On the side of a robot's turret, a cast box lets the arm's leads out into a conduit. Its opening needs a removable closure that carries the conduit's gland.

1. The opening is about 77 × 67 mm. Around it is a machined face, about 120 × 98 mm, with four M5 threads at 94 × 78 mm, centred on the opening.
2. The swivel gland has a thread M32 × 1.5, 12 mm long, and sits in the middle. Its locknut is 4 mm thick.
3. The conduit pulls and rocks the gland at every move of the arm, and the gland must not work loose.
4. Welding spatter and dust stay out; the joint gets a bead of sealant.
5. It comes off for service with the leads in place.
6. Make 300 a year.

A flat plate covers the opening. At 108 × 92 mm it overlaps by at least 12 mm all round for the sealant, and stays inside the machined face. Four 5.5 mm holes take the M5 screws, 7 mm in from the edges.

The gland could pass a plain hole and hang on its locknut alone, but the rocking conduit would then work at one nut. The middle hole is tapped M32 × 1.5 instead, and the nut locks the thread from behind. At 6 mm the plate gives four full turns. Plate and nut use 10 of the gland's 12 mm.

S235 is laser cut, with corners of 6 mm radius. Only the large thread needs a second operation. The plate is painted against rust.

The model, in CadQuery:

```python
"""Gland plate."""

import cadquery as cq

CLEAR = {3: 3.4, 4: 4.5, 5: 5.5, 6: 6.6, 8: 9, 10: 11, 12: 13.5}
GLAND_THREAD = 32
GLAND_PLATE = (108, 92)
GLAND_PLATE_T = 6
GLAND_PLATE_PITCH = (94, 78)

plate = (
    cq.Workplane("XY")
    .rect(*GLAND_PLATE)
    .extrude(GLAND_PLATE_T)
    .edges("|Z")
    .fillet(6)
)

result = (
    plate.faces(">Z")
    .workplane(origin=(0, 0, GLAND_PLATE_T))
    .hole(GLAND_THREAD)
    .faces(">Z")
    .workplane(origin=(0, 0, GLAND_PLATE_T))
    .rarray(*GLAND_PLATE_PITCH, 2, 2)
    .hole(CLEAR[5])
)
```
